- Two of these stand in the rear corners of a wafer box and hold 25 wafers during shipping; 200,000 a year.
- Datum: centre of the seated wafer stack. Wafers are 300 mm across, 10 mm apart, 12 either side of the middle one.
- Motion: a wafer arrives 2.8 mm ahead of its seat and 2.1 mm below it, pushed back with 4 to 7 N. The retainer must lift it into place, and keep it upright when the box is tipped door up.
- Load: up to 6.5 N per wafer on each retainer, in a knock of 2.5 g.
- Mounting: three plain posts, 5 across and 6 long, 87 sideways, at mid-height and 100 above and below. They start 134 behind the datum and point forward. Fins beside them end on a plane that slopes at 36° and passes 138 behind at 87 sideways.
- Box wall: 160 behind as far as 80 sideways, then slanting forward to 134 behind at 110 sideways.
- Only the wafer's edge may be touched. Washed at 70 °C; water must run out.

A wafer has to slide up as it is pushed back, so each slot is a V groove with flanks 50° from the wafer's plane, measured straight back. Square to the wafer's edge, at its two contacts, they stand at 53° and 59°. Acetal lets the edge slide and sheds little wear. The groove is 3.8 mm deep, and its mouth catches a wafer that starts 2.1 mm low.

One contact on each side would let a wafer tilt. The face is therefore folded, and touches the edge at 28° and 44° from straight behind. With two retainers that gives four places.

The body is an open channel, 46 mm wide, with 2 mm behind the grooves, measured straight back. Square to the face that wall is 1.8 mm thick at the 28° contact and 1.4 mm at the 44° one. It drains at both ends. Solid ridges between the grooves would be 4 to 5 mm thick, nearly three times the wall, and acetal would sink or form voids there. Each of the 24 ridges, and the half ridge at each end, therefore has a V notch in the underside, 3 mm deep, measured straight back, and 7 mm wide, which leaves 2.0 to 2.3 mm square to the flanks. The notches stop at the sockets' walls, where a little over 3 mm stays, between the two contacts and clear of both. With the box on its base, water runs off the notches' sloping sides; with its mouth down, each keeps a drop of about 0.01 ml, which has to dry. Its feet lie on the 36° plane, square to the mean push.

The middle socket grips its post with three flats. The outer two have only two flats each, lying along the row, so they tolerate 0.4 mm of shrinkage error. All press by 0.2 mm. The tool parts along the underside, away from the grooves.

CAD program (build123d, mm):

```python
"""Rear retainer. A channel with a V groove for each wafer. Its origin is on the seated wafers' axis; a wafer that still lies 2.8 ahead of its seat is clear of the grooves' flanks."""

from math import atan2, cos, degrees, radians, sin, tan
from build123d import *

DOOR_H = 307
BACK = 166.8
WAFER_R, SLOTS, PITCH = 150, 25, 10
FLANK = 50
APEX = 0.2
RIB_DRAFT = 0.55
PLAY, WIDE_PLAY, GRIP = 0.25, 0.4, 0.1  # running fit, fit of features far apart, and interference of a tight post
POST_D, POST_L, BOSS_D = 5, 6, 9  # plain posts and the sockets that press on them
REAR_ANGLES = (28, 44)  # from straight behind: a wafer stands on two places of each groove, which keep it upright
RETAINER_X, RETAINER_W, RETAINER_T, FOOT_Z, SOCKET_Z = 87, 46, 2, -138, -134  # z from the seated wafers' axis
RETAINER_POSTS = [(RETAINER_X, y) for y in (0, -100, 100)]
NOTCH_W, NOTCH_DEPTH = 7, 3  # they core the ridges from the underside, to about 2 square to the flanks


def outline(corners, mirrored=False):
    """A face through (x, y, radius) corners; mirrored adds their images at -x."""
    corners = [(*c, 0)[:3] for c in corners]
    corners += [(-x, y, r) for x, y, r in reversed(corners) if mirrored and x]
    if sum(a[0] * b[1] - a[1] * b[0] for a, b in zip(corners, corners[1:] + corners)) < 0:
        corners.reverse()
    with BuildSketch(mode=Mode.PRIVATE) as sketch:
        Polygon(*[c[:2] for c in corners], align=None)
        for x, y, r in corners:
            if r:
                fillet(sketch.vertices().sort_by_distance((x, y))[0], r)
    return sketch.face()


def sockets(places, level, grip=GRIP):
    """Bores whose flats press on the posts: three in the first, and in the others two that lie along the line to it, so that the pitch may differ."""
    (x0, y0), *others = places
    with BuildPart(mode=Mode.PRIVATE) as bores:
        with BuildSketch(Plane.XY.offset(level)):
            with Locations(*places):
                Circle(POST_D / 2 + WIDE_PLAY)
        extrude(amount=POST_L + PLAY, taper=RIB_DRAFT)
        with BuildSketch(Plane.XY.offset(level)):
            with Locations((x0, y0)):
                RegularPolygon((POST_D - grip) / 2, 3, major_radius=False)
            with Locations(*[Location((x, y, 0), degrees(atan2(y - y0, x - x0))) for x, y in others]):
                Rectangle(BOSS_D, POST_D - grip)
        extrude(amount=POST_L + PLAY, mode=Mode.INTERSECT)
    return bores.part


def retainer_foot(x):
    """The slanted plane on which a rear retainer stands, square to the wafers' push."""
    return FOOT_Z + (x - RETAINER_X) * tan(radians(sum(REAR_ANGLES) / 2))


def retainer_underside():
    """Its two legs and the open channel between them, as (x, z)."""
    a, b = map(radians, REAR_ANGLES)
    plate = lambda x: max((x * sin(t) - WAFER_R) / cos(t) for t in (a, b)) - APEX - RETAINER_T
    inner, crease, outer = RETAINER_X - RETAINER_W / 2 + 2.5, WAFER_R * sin((a + b) / 2) / cos((b - a) / 2), RETAINER_X + RETAINER_W / 2 - 2.5
    return [*[(x, retainer_foot(x)) for x in (inner - 4, inner - 0.3)], *[(x, plate(x)) for x in (inner, crease, outer)], *[(x, retainer_foot(x)) for x in (outer + 0.3, outer + 4)]]


half, depth, underside = SLOTS * PITCH / 2, (PITCH - 1) / 2 / tan(radians(FLANK)), retainer_underside()
teeth = [p for k in range(SLOTS + 1) for y in [k * PITCH - half] for p in ((y - 0.5, depth), (y + 0.5, depth), (y + PITCH / 2, 0))]
with BuildPart() as grooves:
    for angle, mode in zip(map(radians, REAR_ANGLES), (Mode.ADD, Mode.INTERSECT)):
        with BuildSketch(Plane.YZ):
            with Locations((0, -WAFER_R / cos(angle) - APEX)):
                add(outline([*teeth, (teeth[-1][0], WAFER_R), (teeth[0][0], WAFER_R)]))
        extrude(amount=2 * WAFER_R, dir=(cos(angle), 0, sin(angle)), mode=mode)
notch = outline([(NOTCH_W * 2 / 3, -NOTCH_DEPTH / 3), (0, NOTCH_DEPTH)], mirrored=True)  # drawn a third larger, to break through the underside
with BuildPart() as notches:  # one under each ridge, between the legs; the sockets' walls fill them where they meet
    for angle in map(radians, REAR_ANGLES):
        with BuildSketch(Plane.YZ):
            with Locations(*[(k * PITCH - half, -WAFER_R / cos(angle) - APEX - RETAINER_T) for k in range(SLOTS + 1)]):
                add(notch)
        extrude(amount=2 * WAFER_R, dir=(cos(angle), 0, sin(angle)))
    with BuildSketch(Plane.XY.offset(underside[0][1])):
        with Locations((RETAINER_X, 0)):
            Rectangle(RETAINER_W - 5, 2 * half + PITCH)
    extrude(amount=65, taper=RIB_DRAFT, mode=Mode.INTERSECT)
    with Locations(*[(x, y, 0) for x, y in RETAINER_POSTS]):
        Cylinder(POST_D / 2 + 1, 2 * BACK, mode=Mode.SUBTRACT)
with BuildPart() as channel:
    with BuildSketch(Plane.XY.offset(underside[0][1])):
        with Locations((RETAINER_X, 0)):
            Rectangle(RETAINER_W, 2 * half)
    extrude(amount=65, taper=RIB_DRAFT)
    with BuildSketch(Plane.XZ):
        add(outline([*underside, (underside[-1][0], -BACK), (underside[0][0], -BACK)]))
    extrude(amount=DOOR_H, both=True, mode=Mode.SUBTRACT)
    add(notches.part, mode=Mode.SUBTRACT)
with BuildPart() as retainer:
    with BuildSketch(Plane.XY.offset(SOCKET_Z)):
        with Locations(*RETAINER_POSTS):
            Circle(BOSS_D / 2 - 0.3)
            Circle(POST_D / 2 - 0.2, mode=Mode.SUBTRACT)
    extrude(amount=15, taper=-RIB_DRAFT)
    add(channel.part)
    add(grooves.part, mode=Mode.SUBTRACT)
    add(sockets(RETAINER_POSTS, SOCKET_Z, 2 * GRIP), mode=Mode.SUBTRACT)

result = retainer.part
```
